Each end of a linear track needs a closing piece that also holds the shock absorber for a runaway carriage. Heights are from the bench, widths from the centre line.

It bears on the end of an aluminium bed, 200 wide and 36 high, which has M6 threads 16 deep at ±85, heights 10 and 26. The absorber is M27 × 1.5, on the centre line at height 44, and is set to length and locked by a 6 mm thin nut on the inner side. It pushes outward with 5 kN.

A dust cover's steel frame rests on top. Its flange is 1.5 thick, reaches 11.5 outward from the inner face, has an inside bend radius of 1, and must finish flush at height 95. Its two M4 screws stand at ±55, 6.5 from the inner face.

Dust and chips, dry. We need 600 a year.

The absorber pulls this piece off the bed at a height above all its screws, so bending and screw load settle it. Pivoting on the bottom edge, 5 kN × 44 mm puts about 3.7 kN on each upper M6 and 1.4 kN on each lower one, within an M6's preload.

Between screws 170 mm apart the plate bends. With the 27 mm hole taken out, 18 mm of 6061 sees 212,500 / 3,590 = about 59 MPa. The full 18 mm also serves as thread for the absorber.

I mill it from plate in two set-ups. The outline is 200 × 95 with 4 mm chamfers at the foot. Counterbores 7 deep sink the M6 heads. A rebate 1.5 deep and 12 long brings the cover's flange flush, a 1 mm chamfer clears its bend, and two M4 threads 9 deep hold it.

The model, in build123d:

```python
"""End plate, drawn lying on its inner face: x runs across from the centre line, y is the height and z points outward."""

import math
from build123d import *

WIDTH = 200
HEIGHT = 95
END_T = 18
FOOT_CHAMFER = 4
FIX_Y = 85
END_SCREWS = [(y, z) for y in (-FIX_Y, FIX_Y) for z in (10, 26)]
END_SINK = 7
FRAME_T = 1.5
FRAME_R = 1
REBATE_L = 12
FRAME_SCREWS, FRAME_SCREW_X, FRAME_THREAD = (-55, 55), 6.5, 9
ABSORBER_D = 27
ABSORBER_Z = 44
PITCH = {3: 0.5, 4: 0.7, 5: 0.8, 6: 1, 8: 1.25}
CORE = {3: 2.5, 4: 3.3, 5: 4.2, 6: 5, 8: 6.8}
CLEAR = {3: 3.4, 4: 4.5, 5: 5.5, 6: 6.6, 8: 9}
SINK = {3: 6.5, 4: 8, 5: 10, 6: 11, 8: 15}


def tapped(size, depth):
    """Blind threads at the current locations, drilled three pitches deeper."""
    Hole(size / 2, depth)
    Hole(CORE[size] / 2, depth + 3 * PITCH[size])


def counterbored(size, sink, depth):
    """Clearance holes with room for a cap screw's head, at the current locations."""
    Hole(SINK[size] / 2, sink)
    Hole(CLEAR[size] / 2, depth)


def slab(x0, x1, y0, y1, z0, z1, mode=Mode.ADD):
    with Locations(((x0 + x1) / 2, (y0 + y1) / 2, (z0 + z1) / 2)):
        Box(abs(x1 - x0), abs(y1 - y0), abs(z1 - z0), mode=mode)


def at_height(points, z):
    return Locations(*[(x, y, z) for x, y in points])


def mirrored(half):
    """A symmetric outline from its right half, which runs upward."""
    return [*half, *[(-x, y) for x, y in reversed(half)]]


FLANGE_Z = HEIGHT - FRAME_T


def from_above(across, along):
    """Places on the face that a frame's flange lies on, for a piece that is drawn across the track."""
    return Locations(*[Pos(x, FLANGE_Z, along) * Rot(-90, 0, 0) for x in across])


def frame_seat(part):
    """Room for a bellows frame's bend, and the threads for its screws."""
    chamfer([e for e in part.edges().filter_by(Axis.X) if math.dist((e.center().Y, e.center().Z), (FLANGE_Z, 0)) < 1e-3], FRAME_R)
    with from_above(FRAME_SCREWS, FRAME_SCREW_X):
        tapped(4, FRAME_THREAD)


END_OUTLINE = mirrored([(WIDTH / 2 - FOOT_CHAMFER, 0), (WIDTH / 2, FOOT_CHAMFER), (WIDTH / 2, HEIGHT)])

with BuildPart() as plate:
    with BuildSketch():
        Polygon(*END_OUTLINE, align=None)
    extrude(amount=END_T)
    slab(-WIDTH, WIDTH, FLANGE_Z, HEIGHT, 0, REBATE_L, Mode.SUBTRACT)
    frame_seat(plate)
    with at_height(END_SCREWS, END_T):
        counterbored(6, END_SINK, END_T)
    with at_height([(0, ABSORBER_Z)], END_T):
        Hole(ABSORBER_D / 2, END_T)

result = plate.part
```
